Design the neck of a five-string banjo (2,000 a year): it holds 320 N of string pull and a 6 mm fretboard, 32 mm wide at the nut and 51 mm at 489 mm, its bass edge stepping in 6.3 mm from 164 to 148 mm. From the pot's axis and drum face, the fretboard starts 5 mm up, falls back 1.4 degrees and meets the nut at 633 mm; the heel bears on a rim of radius 139.5 mm (135.5 mm below 46 mm), takes M5 bolts 34 and 62 mm down, and clears a hoop and head ring of up to 145.3 mm radius that sink to 21 mm and a flange whose bead has a radius of 152.6 mm from 43.5 to 51.5 mm. Beyond the bead it passes through a 44 mm wide gap in the flange and a notch in the resonator's wall, 41 mm wide and down to 74 mm. It houses a truss rod of 440 x 6.2 x 9.5 mm with a 4 mm key socket, four tuners for 10 mm holes, and a fifth with a 9 x 12 mm plug and 11.6 mm collar.

I rout the neck from mahogany, with the grain along it, from both sides, cut the flange's notch with a slot cutter that reaches 14 mm past its shank, drill the heel from its end and the fifth tuner's hole from the side, then sand and lacquer it. With its fretboard it is 22 mm deep near the nut and about 25.5 mm before the heel, which leaves some 6 to 10 mm of wood behind the truss rod's slot. The back squares up around the fifth tuner to give its plug wood.

The heel bears on the rim above and below the flange, which passes through a notch 0.7 mm clear in radius and 1 mm clear above and below. The heel is about 39 mm wide where it enters the resonator's notch. Above 21 mm down the heel is cut back to 146 mm radius, so the hoop can sink. The strings try to open the joint at its foot, so the heel runs 73 mm deep and takes the lower bolt in solid wood.

The peghead is 13 mm thick and tilts back 13 degrees, which presses the strings into the nut. A 10 mm wide pocket in it lets the key in and gives it room to turn.

The part in CadQuery (millimetres):

```python
"""Neck. Its origin is the front of the nut on the face of the fretboard, in line with the pot's axis; y points to the peghead, z out of the fretboard's face."""

import math
import cadquery as cq

POT_R = 139.5
RIM_LOW_R = 135.5
FLANGE_BOTTOM = -51.5
BEAD_R, BEAD_TOP = 152.6, -43.5
ROD_Z = (-34, -62)
BOLT_D = 5
BOLT_WOOD = 32
NUT_Y = 633
NECK_ANGLE = 1.4
BOARD_Z = 5
BOARD_T = 6
BOARD_END = -489
BASS_EDGE, BASS_BEND = [(-10.5, 0), (-14.7, -148), (-21, -164), (-25.5, BOARD_END)], 30
TREBLE_EDGE = [(21.5, 0), (25.5, BOARD_END)]
NUT_X = 5.5
NUT_T = 5
HEEL_DEPTH, HEEL_RELIEF_R, HEEL_STEPS = 73, 146, (-21, BEAD_TOP + 1, FLANGE_BOTTOM - 1)
HEEL_NOTCH_R = BEAD_R + 0.7  # the whole bead runs through the heel
NECK_ROWS = [(y, 21.9 - y / 100) for y in (16, 6, -4, -14, -25, -40, -65, -95, -120, -134, -142, -148, -153, -159, -164, -170, -178, -192, -220, -260, -300, -340, -368)] \
    + [(-385, 25.9), (-398, 27), (-409, 30.5), (-418, 40), (-424, 55), (-427.5, 70), (-431, 79), (-436, 85), (-443, 87.5)] \
    + [(y, 88) for y in range(-451, -510, -8)]  # y and depth
SOFT_VEE, SQUARING = 0.38, {16: 1.1, 6: 0.9, -4: 0.6, -14: 0.43, -95: 0.42, -120: 0.52, -134: 0.56, -142: 0.55, -148: 0.52, -153: 0.48, -159: 0.43, -164: 0.4}  # fullness of the back, which squares up into the peghead and round the fifth tuner
TRUSS_L, TRUSS_W, TRUSS_H, TRUSS_SKEW = 440, 6.35, 9.5, 0.7  # slot for a two-way truss rod
KEY_Y, KEY_W, KEY_WAY = (8, 33.5), 10, 5.2  # pocket in which the short leg of a 4 mm ISO 2936 key goes in and turns
TRUSS_SLOTS = [(-TRUSS_L, 0, TRUSS_W), (-KEY_WAY, KEY_Y[0] + KEY_WAY, KEY_WAY), (*KEY_Y, KEY_W)]
PEG_ANGLE = 13
PEG_T = 13
PEG_HALF = [(16, 0), (16.2, 7), (16.3, 14), (17, 26), (20, 34), (23.5, 38.5), (28.5, 43), (30, 48), (29, 54), (28, 62), (28.7, 69.5),
            (19.7, 90), (33.5, 110), (35.3, 127), (39.5, 142), (33.5, 145.5), (30, 152), (23, 153.3), (17, 157.5), (9.3, 163.7), (0, 166)]
TUNER_AT, TUNER_HOLE, TUNER_PIN = [(-18.7, 48), (-24.3, 118), (24.3, 118), (18.7, 48)], 10, 7  # standard 10 mm peghead holes
COVER_SCREWS = [(-8.5, 6), (8.5, 6), (0, 32.5)]
FIFTH_AT = (-14.6, -137, -13)
FIFTH_HOLE = 9
FIFTH_DEPTH = 12
FIFTH_SEAT_D, FIFTH_SEAT, KEY_RIB = 12, 3, 3  # its collar bears on a spot face, and three ribs key its plug


def pos(x=0, y=0, z=0):
    return cq.Location((x, y, z))


def turn(axis, angle):
    return cq.Location((0, 0, 0), axis, angle)


X, Y, Z = (1, 0, 0), (0, 1, 0), (0, 0, 1)
FIFTH_RIBS = [turn(Z, a) * pos(FIFTH_HOLE / 2 - 0.5) for a in (-90, 0, 90)]
POT_ON_NECK = pos(0, -NUT_Y, 0) * turn(X, NECK_ANGLE) * pos(0, 0, -BOARD_Z)
PEG_ON_NECK = pos(NUT_X, NUT_T, -BOARD_T) * turn(X, -PEG_ANGLE)
TRUSS_ON_NECK = pos(NUT_X, 0, -BOARD_T) * turn(Z, -TRUSS_SKEW)
INWARD = turn(X, 90)
FLIP = turn(Y, 180)


def bore(place, d, depth):
    """A hole from a place along its -z."""
    return cq.Workplane(cq.Plane(place)).circle(d / 2).extrude(-depth)


def slot(start, end, width):
    """A round-ended slot along y."""
    return (
        cq.Workplane(cq.Plane(TRUSS_ON_NECK))
        .center(0, (start + end) / 2)
        .slot2D(end - start, width, 90)
        .extrude(-TRUSS_H)
    )


def edge_x(y, corners, radius=0):
    """x at y of an edge with rounded bends."""
    for a, b, c in zip(corners, corners[1:], corners[2:]):
        bend = cq.Vector(*b)
        u = (cq.Vector(*a) - bend).normalized()
        v = (cq.Vector(*c) - bend).normalized()
        half = u.getAngle(v) / 2
        reach = radius / math.tan(half)
        if (bend + v * reach).y < y < (bend + u * reach).y:
            centre = bend + (u + v).normalized() * (radius / math.sin(half))
            return centre.x + math.copysign(math.sqrt(radius**2 - (y - centre.y) ** 2), bend.x - centre.x)
    for (x0, y0), (x1, y1) in zip(corners, corners[1:]):
        if y >= y1:
            return x0 + (x1 - x0) * (y - y0) / (y1 - y0)


def sides(y):
    """x of the bass and the treble edge."""
    y = max(min(y, 0), BOARD_END)
    return edge_x(y, BASS_EDGE, BASS_BEND), edge_x(y, TREBLE_EDGE)


def neck_section(y, depth):
    bass, treble = sides(y)
    keel, full = (bass + treble) / 2, SQUARING.get(y, SOFT_VEE)
    flank = [(1, 0), (1, full), (0.5 + full / 2, 0.5 + full / 2), (full, 1), (0, 1)]
    top = 0.3 - BOARD_T  # trimmed flat afterwards
    flanks = [
        cq.Edge.makeBezier([cq.Vector(keel + (x - keel) * u, y, top - (depth + top) * v) for u, v in flank])
        for x in (bass, treble)
    ]
    across = cq.Edge.makeLine(cq.Vector(bass, y, top), cq.Vector(treble, y, top))
    return cq.Wire.assembleEdges([*flanks, across])


HEEL_BOLTS = [POT_ON_NECK * pos(0, r, z) * INWARD for r, z in zip((POT_R, RIM_LOW_R), ROD_Z)]
FIFTH_ON_NECK = pos(*FIFTH_AT) * turn(Y, -90)
FIFTH_HOLES = [([pos()], FIFTH_SEAT_D, FIFTH_SEAT), (FIFTH_RIBS, KEY_RIB, FIFTH_DEPTH + 0.5), ([pos()], FIFTH_HOLE, FIFTH_DEPTH + 0.5)]
NECK_HOLES = [(place * pos(0, 0, 1), 0.7 * BOLT_D, BOLT_WOOD + 3) for place in HEEL_BOLTS] \
    + [(PEG_ON_NECK * pos(x, y - TUNER_PIN, -PEG_T) * FLIP, 2, 3.5) for x, y in TUNER_AT] + [(PEG_ON_NECK * pos(x, y), 1.5, 10.5) for x, y in COVER_SCREWS]

root = NECK_ROWS[0][0]
peg_outline = PEG_HALF + [(-x, y) for x, y in reversed(PEG_HALF[:-1])]
peghead = cq.Workplane(cq.Plane(PEG_ON_NECK)).moveTo(*peg_outline[0])
for i in range(1, len(peg_outline), 2):
    peghead = peghead.threePointArc(peg_outline[i], peg_outline[i + 1])
peghead = (
    peghead.close()
    .extrude(-PEG_T)
    .cut(cq.Workplane("XY", origin=(0, root - 50, 0)).box(200, 100, 200))
)

neck = cq.Workplane(obj=cq.Solid.makeLoft([neck_section(*row) for row in NECK_ROWS]))
neck = neck.intersect(
    cq.Workplane("XY", origin=(0, 0, -HEEL_DEPTH)).box(80, 1100, HEEL_DEPTH - BOARD_T, centered=(True, True, False))
)
neck = neck.cut(
    cq.Workplane(cq.Plane(PEG_ON_NECK * pos(0, 20))).box(60, 40, 10, centered=(True, True, False))
)
neck = neck.union(peghead)

hoop_z, bead_z, flange_z = HEEL_STEPS  # the heel bears on the rim above and below the flange
pot = (
    cq.Workplane("XZ")
    .polyline([(0, 20), (HEEL_RELIEF_R, 20), (HEEL_RELIEF_R, hoop_z), (POT_R, hoop_z), (POT_R, bead_z), (HEEL_NOTCH_R, bead_z),
               (HEEL_NOTCH_R, flange_z), (RIM_LOW_R, flange_z), (RIM_LOW_R, -90), (0, -90)])
    .close()
    .revolve(360, (0, 0, 0), (0, 1, 0))
)
neck = neck.cut(cq.Workplane(obj=pot.val().moved(POT_ON_NECK)))

for size in TRUSS_SLOTS:
    neck = neck.cut(slot(*size))
for x, y in TUNER_AT:
    neck = neck.cut(bore(PEG_ON_NECK * pos(x, y, 1), TUNER_HOLE, PEG_T + 2))
for hole in NECK_HOLES:
    neck = neck.cut(bore(*hole))
for places, d, depth in FIFTH_HOLES:
    for place in places:
        neck = neck.cut(bore(FIFTH_ON_NECK * place * pos(0, 0, 1), d, depth + 1))

result = neck
```
